Each spray rod of a drone ends in two nozzles. This part splits the flow between them. Datum: the point where the two nozzle axes meet, below the rod.

- The rod comes from above with an M16 x 1.5 male thread and a 13.3 mm nose that ends 14 mm above the datum. An O-ring, 11 x 1.5, sits in an 11 mm groove on the nose, 17 to 19.1 mm above the datum. A lock nut bears down at 36 mm.
- The nozzles point down, 37 degrees to each side. Their gaskets seat 34.3 mm from the datum.
- Each nozzle has a strainer 9.6 mm across and 19 mm long, and a quarter-turn cap. The cap fits a 17 mm barrel and locks on two lugs, 3.6 mm wide and 3 mm thick, that start 24.5 mm from the datum and reach 11 mm from the axis.
- 3.5 bar; 0.8 l/min; pesticides.
- 1,200 a year.

Two slanting barrels with lugs would take many set-ups to machine. At 1,200 a year I mould it in acetal, which resists the spray and takes a thread well. The mould parts in the plane of the two barrels, and straight cores form the three bores.

Only the M16 x 1.5 thread is cut afterwards, 12 mm deep, so the tool needs no unscrewing core. A collar 22.4 mm across leaves 3.2 mm round the thread and gives the lock nut its face.

Below the thread a smooth 13.5 mm bore squeezes the O-ring by 17%: the 1.5 mm cord has 1.25 mm of room. The wall there is 2.45 mm, and 3.5 bar loads it to only 0.35 x 6.75 / 2.45 = 1 MPa.

The barrels' bores widen from 10.1 to 10.7 mm, which frees the cores and clears the strainers. Lugs have one degree of draft. Four ribs ring the stem.

The part in FreeCAD (millimetres):

```python
"""Nozzle body."""

import math
import FreeCAD as App
import Part
from FreeCAD import Vector


def tan(degrees):
    return math.tan(math.radians(degrees))


ROD_D = 16
NOZZLE_LEAN = 37
ROD_PITCH = 1.5
STEM_TOP, STEM_TAP, STEM_CORE_R, STEM_FOOT, STEM_COLLAR = 36, 12, 9.2, -13, (11.2, 24)  # up from the fork; collar: radius, where it starts
STEM_RIBS, STEM_RIB_T = [(14.5, 0), (14, 6), (13, 12), (11.5, 17.5)], 2.4  # radius, height
STEM_INSIDE = [(5.9, -9), (6.2, 12), (6.75, 13), (6.75, STEM_TOP - STEM_TAP - 3.5), ((ROD_D - ROD_PITCH) / 2, STEM_TOP - STEM_TAP - 2.5), ((ROD_D - ROD_PITCH) / 2, STEM_TOP)]
SPOUT_R, SPOUT_L, SPOUT_BORE, LUG_AT, LUG = 8.5, 34.3, 10.6, 24.5, (3.6, 3, 11)  # lug: width, thickness, reach


def lathe(outside, inside=None):
    """Solid turned about z, from the outer and the inner line, both with z rising."""
    inside = inside or [(0, outside[0][1]), (0, outside[-1][1])]
    points = [Vector(r, 0, z) for r, z in outside + inside[::-1]]
    section = Part.Face(Part.makePolygon(points + points[:1]))
    return section.revolve(Vector(0, 0, 0), Vector(0, 0, 1), 360)


SPOUTS = [App.Placement(Vector(0, 0, 0), App.Rotation(Vector(0, 0, 1), side) * App.Rotation(Vector(0, 1, 0), 180 - NOZZLE_LEAN))
          for side in (0, 180)]


def spout_bore():
    return Part.makeCone(SPOUT_BORE / 2 - 0.25, SPOUT_BORE / 2 + 0.05, SPOUT_L - 3, Vector(0, 0, 3))


def lug_outline(y):
    """Rectangle across the lug at y, with 1 degree of draft; full size at the spout's skin."""
    width, thickness = (side + 2 * (SPOUT_R - abs(y)) * tan(1) for side in LUG[:2])
    z = LUG_AT + LUG[1] / 2
    points = [Vector(i * width / 2, y, z + k * thickness / 2) for i, k in ((-1, -1), (1, -1), (1, 1), (-1, 1))]
    return Part.makePolygon(points + points[:1])


def nozzle_moulding():
    """Ribbed stem and two spouts, which part in the plane of the fork."""
    collar_r, collar_z = STEM_COLLAR
    spout = lathe([(SPOUT_R, 0), (SPOUT_R, SPOUT_L - 0.5), (SPOUT_R - 0.5, SPOUT_L)])
    lugs = [Part.makeLoft([lug_outline(0), lug_outline(reach)], True, True) for reach in (LUG[2], -LUG[2])]
    spout = spout.multiFuse(lugs).removeSplitter()

    body = lathe([(STEM_CORE_R - 4, STEM_FOOT), (STEM_CORE_R, STEM_FOOT + 4), (STEM_CORE_R, collar_z - 1), (collar_r, collar_z),
                  (collar_r, STEM_TOP - 0.6), (collar_r - 0.6, STEM_TOP)])
    for r, z in STEM_RIBS:
        body = body.fuse(lathe([(r, z - STEM_RIB_T / 2), (r, z + STEM_RIB_T / 2)],
                               [(STEM_CORE_R - 1, z - STEM_RIB_T / 2 - 0.4), (STEM_CORE_R - 1, z + STEM_RIB_T / 2 + 0.4)]))
    body = body.removeSplitter()
    for place in SPOUTS:
        body = body.fuse(spout.transformed(place.toMatrix()))
    body = body.removeSplitter()
    body = body.cut(lathe(STEM_INSIDE))
    for place in SPOUTS:
        body = body.cut(spout_bore().transformed(place.toMatrix()))
    return body


body = nozzle_moulding()
body = body.cut(Part.makeCylinder(ROD_D / 2, STEM_TAP, Vector(0, 0, STEM_TOP - STEM_TAP)))

result = body.removeSplitter()
Part.show(result)
```
